A throwing head of about 16 kg tilts between the two arms of a yoke. You design the arm; 600 are needed yearly. The datum is the tilt axis.

The yoke's bottom bar, 20 mm high and 30 mm deep, has its centre line 318 mm below the axis and joins the arm at a corner. On the axis an M10 pivot screw passes through the arm, in a steel sleeve of 15.9 mm outside diameter, and clamps with up to 1,500 N. A friction ring on the head, 80 mm outside and 60 mm inside, presses on the arm's inner face and should find metal above and below the pivot.

An 8 mm stop pin is pressed into the arm 19 mm above the axis. People shove the head against this stop with 40 N m, and one arm may have to take it all.

The shove at the stop bends the arm fore and aft, so the section should be deep that way. I choose 20 × 30 mm S235 tube with a 2 mm wall, the 30 mm running fore and aft, which also matches the bottom bar. At the pivot hole 40 N m gives about 32 MPa.

The lower end is mitred at 45° to the bar, which closes the corner and leaves a simple weld all round. The top ends 40 mm above the axis, level with the friction ring's edge, so the ring rubs on its full width above the pivot as well as below.

The 16 mm hole goes through both walls for the sleeve, which keeps the clamping force from crushing the tube. The pin also passes through both walls. Its hole is reamed 0.03 mm under 8 mm after welding, so that heat can't spoil the press fit, and 7 mm of metal remains between the two holes.

Sawing and drilling suit 600 a year. The arm is powder-coated, with the working faces masked.

The model, in OpenSCAD:

```openscad
/*
Yoke arm. z = 0 lies on the bottom bar's centre line, so the tilt axis is at z = 318; +x points toward the head.
TILT_Z, YOKE_Z and YOKE_TOP are heights above the floor.
*/

$fn = 96;

YOKE_TUBE = [20, 30, 2, 3];  // width, depth, wall, corner
TILT_Z = 1492;
YOKE_Z = 1174;
YOKE_TOP = 1532;
PIVOT_HOLE = 16;
TILT_PIN_D = 8;
TILT_PIN_R = 19;
TILT_PIN_TIGHT = 0.03;

eps = 1;


module rounded_rectangle(width, depth, corner) {
    offset(r = corner)
        square([width - 2 * corner, depth - 2 * corner], center = true);
}


// A rectangular tube along z, with its ends mitred across x.
module sawn(tube, length, start = 0, end = 0) {
    width = tube[0];
    depth = tube[1];
    wall = tube[2];
    corner = tube[3];

    intersection() {
        translate([0, 0, -width])
            linear_extrude(height = length + 2 * width)
                difference() {
                    rounded_rectangle(width, depth, corner);
                    rounded_rectangle(width - 2 * wall, depth - 2 * wall, corner - wall);
                }
        rotate([90, 0, 0])
            linear_extrude(height = depth + 2 * eps, center = true)
                polygon([
                    [-width, -width * tan(start)],
                    [width, width * tan(start)],
                    [width, length + width * tan(end)],
                    [-width, length - width * tan(end)]
                ]);
    }
}


// A hole across the tube, along x.
module cross_hole(d) {
    rotate([0, 90, 0])
        cylinder(d = d, h = YOKE_TUBE[0] + 2 * eps, center = true);
}


difference() {
    sawn(YOKE_TUBE, YOKE_TOP - YOKE_Z, start = 45);
    translate([0, 0, TILT_Z - YOKE_Z]) {
        cross_hole(PIVOT_HOLE);
        translate([0, 0, TILT_PIN_R])
            cross_hole(TILT_PIN_D - TILT_PIN_TIGHT);
    }
}
```
